This part closes the rear of a planetary gearbox and carries the bearing of its input hub, which turns at 3,000 rpm. Taking the gear housing's rear face as zero and rearward as positive, the housing, 90 mm across, has a 72 H6 bore in which the output bearing's outer ring ends at −6.05 mm, the turning carrier, 50 mm across with a 53.4 mm retaining ring, reaches −2.5, the hub's 25 × 42 × 9 bearing starts at 0.5, a 25 × 42 × 6 lip seal ends at 18, and a motor adapter with a 58 mm bore 12 long begins at 5. Four M4 screws on an 82 mm circle pass from adapter to housing; the output bearing pushes with up to 1,900 N, grease must stay in, and 5,000 are needed a year.

Every feature but four holes lies round one axis, so I turn it from a sawn slug of 6061-T6 and drill it.

The pilot enters the same 72 mm bore as the output bearing, which centres the input on the carrier without another fit. Its front edge stops that bearing with 0.05 end play. The 1,900 N lands on a ring from 67 to 71 across, 433 mm², at 4.4 MPa, which aluminium carries easily.

Inside the edge, a dish 4.5 deep clears the carrier's end by 1 mm. A 2 mm lip behind it backs the hub bearing, and a groove for a bore circlip holds the bearing from the rear. The lip seal follows in the same 42 mm bore.

An O-ring groove in the pilot seals the housing. The 5 mm collar is clamped between housing and adapter, and a 13 mm boss centres the adapter.

The model, in CadQuery:

```python
"""Input flange. Its z runs rearward from the pilot's front edge; the gear housing's rear face lies at z = 6."""

import math
import cadquery as cq

EDGE = 0.5
SLIP = 0.02
CLEARANCE = {2.5: 2.7, 3: 3.4, 4: 4.5, 5: 5.5, 6: 6.6}
B61910 = (50, 72, 12)
B61905 = (25, 42, 9)
BORE_CLIPS = {47: (49.5, 1.75, 6.4, 4.4, 2.5, 7.3), 42: (44.5, 1.75, 5.9, 4.1, 2.5, 6.9)}  # DIN 472: groove, thickness, lug, back, hole, gap
CLIP_PLAY = 0.1
PILOT_L = 6
RING_GROOVE_DEPTH = 1.2
RING_GROOVE_W = 2
BARREL_D = 90
SHOULDER_D = 67
CASE_PCD = 82
CASE_ANGLE = 30
CASE_THREAD = 4
COLLAR_L = 5
INPUT_PILOT_D, INPUT_DISH_D, LIP_AT = B61910[1] - 0.01, 57, 4.5  # the pilot shares the rear output bearing's bore, and centres the sun
BOSS_D, BOSS_L, LIP_D, INPUT_BEARING_AT = 58, 13, 38.5, 6.5
INPUT_L = PILOT_L + COLLAR_L + BOSS_L


def chamfered(profile):
    """(diameter, z) points; a third number chamfers that corner."""
    points = []
    for k, (d, z, *size) in enumerate(profile):
        if not size:
            points.append((d, z))
            continue
        for other in (profile[k - 1], profile[(k + 1) % len(profile)]):
            share = size[0] / math.hypot((other[0] - d) / 2, other[1] - z)
            points.append((d + (other[0] - d) * share, z + (other[1] - z) * share))
    return points


def turned(profile):
    """The solid turned about z from a profile of (diameter, z) points."""
    points = [(d / 2, z) for d, z in chamfered(profile)]
    return cq.Workplane("XZ").polyline(points).close().revolve(360, (0, 0, 0), (0, 1, 0))


def groove(d, floor_d, z, width):
    return turned([(d, z), (floor_d, z), (floor_d, z + width), (d, z + width)])


INPUT_OUTSIDE = [(INPUT_PILOT_D, 0, EDGE), (INPUT_PILOT_D, PILOT_L), (BARREL_D, PILOT_L, 0.3), (BARREL_D, PILOT_L + COLLAR_L, 0.3), (BOSS_D - SLIP, PILOT_L + COLLAR_L), (BOSS_D - SLIP, INPUT_L, EDGE)]
INPUT_SEAT = [(B61905[1] + 0.8, INPUT_L), (B61905[1], INPUT_L - 1), (B61905[1], INPUT_BEARING_AT), (LIP_D, INPUT_BEARING_AT)]
INPUT_DISH = [(LIP_D, LIP_AT), (INPUT_DISH_D, LIP_AT), (SHOULDER_D, 0)]  # clears the carrier's end
RING_GROOVE_AT = (PILOT_L - RING_GROOVE_W) / 2
INPUT_GROOVES = [(B61910[1], B61910[1] - 2 * RING_GROOVE_DEPTH, RING_GROOVE_AT, RING_GROOVE_W), (B61905[1], BORE_CLIPS[42][0], INPUT_BEARING_AT + B61905[2], BORE_CLIPS[42][1] + CLIP_PLAY)]

flange = turned(INPUT_OUTSIDE + INPUT_SEAT + INPUT_DISH)
for slot in INPUT_GROOVES:
    flange = flange.cut(groove(*slot))

case_holes = (
    cq.Workplane("XY", origin=(0, 0, PILOT_L))
    .polarArray(CASE_PCD / 2, CASE_ANGLE, 360, 4)
    .circle(CLEARANCE[CASE_THREAD] / 2)
    .extrude(COLLAR_L)
)

result = flange.cut(case_holes)
```
